400,000 of these are needed a year, two for each small solar car. They run free at the front and also keep their shaft from sliding out sideways. Measure from the car's centreline.

- Shaft: steel, 1.5 mm diameter, knurled at its end, which lies at 19.0 mm. The wheel turns with it and stays on for good.
- The chassis' side face is at 15.9 mm. The wheel should leave 0.3 to 0.4 mm to it as end play.
- The axis is 7.5 mm above the floor.
- Nothing may stand out beyond 24 mm.
- The car weighs up to 25 g, runs on smooth floors and has very little power, so the wheel should be light.

Power is scarce, so the wheel is a thin ABS shell: 15 mm across, with a rim 3 mm wide and 1.15 mm thick and a dished web pierced by three 3 mm holes.

The hub does the locating. It is 3.6 mm across and reaches in to 16.25 mm from the centreline, past the rim's back edge, which leaves 0.35 mm to the chassis. Only this small face can touch, close to the axis, where friction costs least torque.

The bore is blind, so the shaft's end sets the wheel's place when it bottoms at 19.0 mm. It is 1.485 mm across, 0.015 tight before the knurl, and 2.75 mm deep with its lead-in. The hub's wall round it is about 1.05 mm.

The rim's back edge is rounded, and the mould parts where that rounding begins. A pin gate in the middle of the domed cap keeps the tread clean.

The part in CadQuery (millimetres):

```python
"""Front wheel. Its axis is z; z = 0 is the rim's outer face, 20.4 mm from the car's centreline, and -z points to the chassis."""

from math import atan2, cos, radians, sin, tan
import cadquery as cq

WALL = 1.2
RIB = 1.15
DRAFT = 1.0
SHAFT_TIGHT = 0.015
LEAD, ROOT = 0.3, 0.3  # lead-in chamfers, radii in inside corners
FRONT_R = 7.5
SHAFT_D = 1.5
FRONT_SHAFT_L = 38.0
FRONT_Y = 20.4
FRONT_W = 3.0
FRONT_HUB_D = 3.6
FRONT_FLOAT = 0.35  # between each hub and the housing
FRONT_DISH = (3.2, 5.9, 1.2, 0.3)
FRONT_HOLE_D, FRONT_HOLE_R = 3.0, 4.3
TREAD_EDGE, FRONT_BACK_EDGE = 0.8, 0.45
HOUSING_Y = 15.9


def post(d, z, lean=DRAFT):
    """A round post or core pin that narrows from z[0] to z[1]."""
    height = abs(z[1] - z[0])
    return cq.Solid.makeCone(d / 2, d / 2 - height * tan(radians(lean)), height,
                             cq.Vector(0, 0, z[0]), cq.Vector(0, 0, z[1] - z[0]))


def corners(y, x0, x1):
    """The profile's corners at height y, between x0 and x1."""
    return cq.selectors.BoxSelector((x0, y - 0.001, -1), (x1, y + 0.001, 1))


def wheel(radius, width, dish, hub_d, hub_end, bore, floor):
    """A dished wheel with a domed hub cap, hollow from behind."""
    dome_r, dish_r, depth, rise = dish
    lean = tan(radians(DRAFT))

    # the dome is level at the axis
    drop = rise + depth
    sphere_r = (dome_r**2 + drop**2) / (2 * drop)
    half = atan2(drop, dome_r)
    dome_mid = (sphere_r * sin(half), rise - sphere_r * (1 - cos(half)))

    profile = cq.Sketch().arc((0, rise), dome_mid, (dome_r, -depth))
    for point in [
        (dome_r + 0.2, -depth),
        (dish_r, 0),
        (radius - lean * width, 0),
        (radius, -width),
        (radius - RIB, -width),
        (radius - RIB - lean * width, -WALL),
        (dome_r + 0.6, -depth - WALL),
        (hub_d / 2 + lean * width, -depth - WALL),
        (hub_d / 2, -hub_end),
        (bore / 2 + LEAD / 2, -hub_end),
        (bore / 2, LEAD - hub_end),
        (bore / 2, -floor),
        (0, -floor),
    ]:
        profile = profile.segment(point)
    profile = (
        profile.close().assemble()
        .vertices(corners(0, dome_r + 0.1, radius + 1)).fillet(TREAD_EDGE).reset()
        .vertices(corners(-WALL, dome_r + 0.1, radius + 1)).fillet(ROOT).reset()
        .vertices(corners(-depth - WALL, 0, dome_r)).fillet(ROOT).reset()
        .vertices(corners(-width, dome_r + 0.1, radius + 1)).fillet(FRONT_BACK_EDGE).reset()
    )
    return cq.Workplane("XZ").placeSketch(profile).revolve(360, (0, 0, 0), (0, 1, 0))


def front_holes():
    return (
        cq.Workplane("XY")
        .polarArray(FRONT_HOLE_R, 0, 360, 3)
        .eachpoint(post(FRONT_HOLE_D, (1, -3.2)))
    )


result = wheel(
    FRONT_R, FRONT_W, FRONT_DISH, FRONT_HUB_D, FRONT_Y - HOUSING_Y - FRONT_FLOAT,
    SHAFT_D - SHAFT_TIGHT, FRONT_Y - FRONT_SHAFT_L / 2,
).cut(front_holes())
```
